This shelf is the floor of a drone's battery cage; the camera gimbal hangs from it. Datum: shelf centre, x right, y rearward, mm.

- Six posts above, M3: (±64.9, ±56.4), (±86, 0).
- Two packs, 150 x 45, 440 g each, centred at (13, ±27) on 58 x 30 pads at x = 14. A 20 mm strap at x = 28 loops round each pack and under the shelf.
- Side guards: tabs 5 x 2 along x at (±54, ±52). End stop: tabs 5 x 2 along y at (-63, ±27).
- Gimbal hanger below: M3 at x = -46, -9 and 9 on y = 0; 0.8 kg.
- Two aerial sockets, 6.35 mm thread, at (±66, 69).
- Radio receiver, 46 x 14, standing at (4, -60).
- All at 3 g. It must not screen the aerials or short a damaged pack. 120 a year.

Everything here is a position in one plane, so a flat plate does the whole job. Phenolic laminate, 2 mm thick, insulates and lets radio through, which carbon would not. Routing cuts outline, slots and holes in one setting, and 120 a year justify no tool.

The body is 150 x 114 mm. It grows only where something stands outside it: round lugs at the posts, two ears for the aerials and a ledge for the receiver. Fillets of 2.5 mm ease the corners where ears and ledge join.

Each strap passes down through a 24 x 3 mm slot outside its pack. The inner runs share one opening between the packs. Tab slots are 2.2 mm wide for 2 mm plates.

Four windows take out weight under the packs. They lie to the left and right of the pads, so the pads keep full support. A strip is left along the middle, where the gimbal's screws pull. It runs to the left end post; to the right the load passes round the straps' opening.

The model, in FreeCAD:

```python
"""Cage shelf."""

import math

import FreeCAD as App
import Part
from FreeCAD import Vector

SHEET = 2
M3_HOLE = 3.2
DAMPER_R = 86
DAMPER_ANGLE = 41
CAGE_L = 150
CAGE_W = 114
CAGE_EAR = 5.5
PACK, PACK_X, PACK_Y = (150, 45, 30), 13, 27  # the packs lie right of centre, to balance the drone's parachute on the left
STRAP_X, STRAP_W, STRAP_T = 28, 20, 1
STOP_X = PACK_X - PACK[0] / 2 - SHEET / 2
GUARD_Y = 52
GUARD_TAB = 5
GUARD_TAB_X = (54, 50)
TAB_SLOT = 2.2
RECEIVER, RECEIVER_X = (46, 14, 21), 4
AERIAL_AT = (66, 69)
AERIAL_EAR = 7
SMA_HOLE = 6.5
HANGER_SCREWS = (-46, -9, 9)


def polar(r, angle):
    return r * math.cos(math.radians(angle)), r * math.sin(math.radians(angle))


def four(x, y):
    return [(x, -y), (x, y), (-x, y), (-x, -y)]


def near(a, b):
    return abs(a - b) < 0.01


def upright(shape):
    return [e for e in shape.Edges if near(e.CenterOfMass.z, SHEET / 2)]


def disc(x, y, r):
    return Part.makeCylinder(r, SHEET, Vector(x, y, 0))


def block(x, y, length, width):
    return Part.makeBox(length, width, SHEET, Vector(x - length / 2, y - width / 2, 0))


def rounded(x, y, length, width, r):
    box = block(x, y, length, width)
    return box.makeFillet(r, upright(box))


def slot(x, y, length, width, angle=0):
    r = width / 2
    a = length / 2 - r
    wire = Part.Wire([
        Part.LineSegment(Vector(-a, -r, 0), Vector(a, -r, 0)).toShape(),
        Part.Arc(Vector(a, -r, 0), Vector(a + r, 0, 0), Vector(a, r, 0)).toShape(),
        Part.LineSegment(Vector(a, r, 0), Vector(-a, r, 0)).toShape(),
        Part.Arc(Vector(-a, r, 0), Vector(-a - r, 0, 0), Vector(-a, -r, 0)).toShape(),
    ])
    solid = Part.Face(wire).extrude(Vector(0, 0, SHEET))
    solid.Placement = App.Placement(Vector(x, y, 0), App.Rotation(Vector(0, 0, 1), angle))
    return solid


DAMPERS = four(*polar(DAMPER_R, DAMPER_ANGLE))
POSTS = DAMPERS + [(DAMPER_R, 0), (-DAMPER_R, 0)]
AERIALS = [(s * AERIAL_AT[0], AERIAL_AT[1]) for s in (1, -1)]

parts = [disc(x, y, CAGE_EAR) for x, y in DAMPERS]
parts.append(slot(0, 0, 2 * (DAMPER_R + CAGE_EAR), 2 * CAGE_EAR))
# an ear for each aerial
parts += [block(x, y + AERIAL_EAR - 15, CAGE_L - 2 * AERIAL_AT[0], 30) for x, y in AERIALS]
parts.append(rounded(RECEIVER_X, -GUARD_Y - 1 - RECEIVER[1] / 2, RECEIVER[0] + 2, RECEIVER[1] + 1, 2))
shelf = block(0, 0, CAGE_L, CAGE_W).multiFuse(parts).removeSplitter()

# the corners along the cage's long sides, and those where the middle ears leave its ends
shelf = shelf.makeFillet(2.5, [
    e for e in upright(shelf)
    if near(abs(e.CenterOfMass.y), CAGE_W / 2)
    or (near(abs(e.CenterOfMass.x), CAGE_L / 2) and near(abs(e.CenterOfMass.y), CAGE_EAR))
])
# the outer corners of the aerial ears
shelf = shelf.makeFillet(AERIAL_EAR, [
    e for e in upright(shelf) if near(e.CenterOfMass.y, AERIAL_AT[1] + AERIAL_EAR)
])

holes = [disc(x, y, M3_HOLE / 2) for x, y in POSTS]
holes += [slot(STOP_X, s * PACK_Y, GUARD_TAB + TAB_SLOT, TAB_SLOT, 90) for s in (-1, 1)]
holes += [slot(x, y, GUARD_TAB + 1.4, TAB_SLOT) for x, y in four(GUARD_TAB_X[0], GUARD_Y)]
holes += [slot(STRAP_X, s * (PACK_Y + PACK[1] / 2 + STRAP_T / 2), STRAP_W + 4, 3) for s in (-1, 1)]
holes.append(rounded(STRAP_X, 0, STRAP_W + 3, 2 * PACK_Y - PACK[1] + 1, 1.5))
holes += [rounded(-37, s * 27, 40, 30, 6) for s in (-1, 1)]
holes += [rounded(56, s * 25, 22, 32, 6) for s in (-1, 1)]
holes += [disc(x, 0, M3_HOLE / 2) for x in HANGER_SCREWS]
holes += [disc(x, y, SMA_HOLE / 2) for x, y in AERIALS]

result = shelf.cut(holes)
Part.show(result)
```
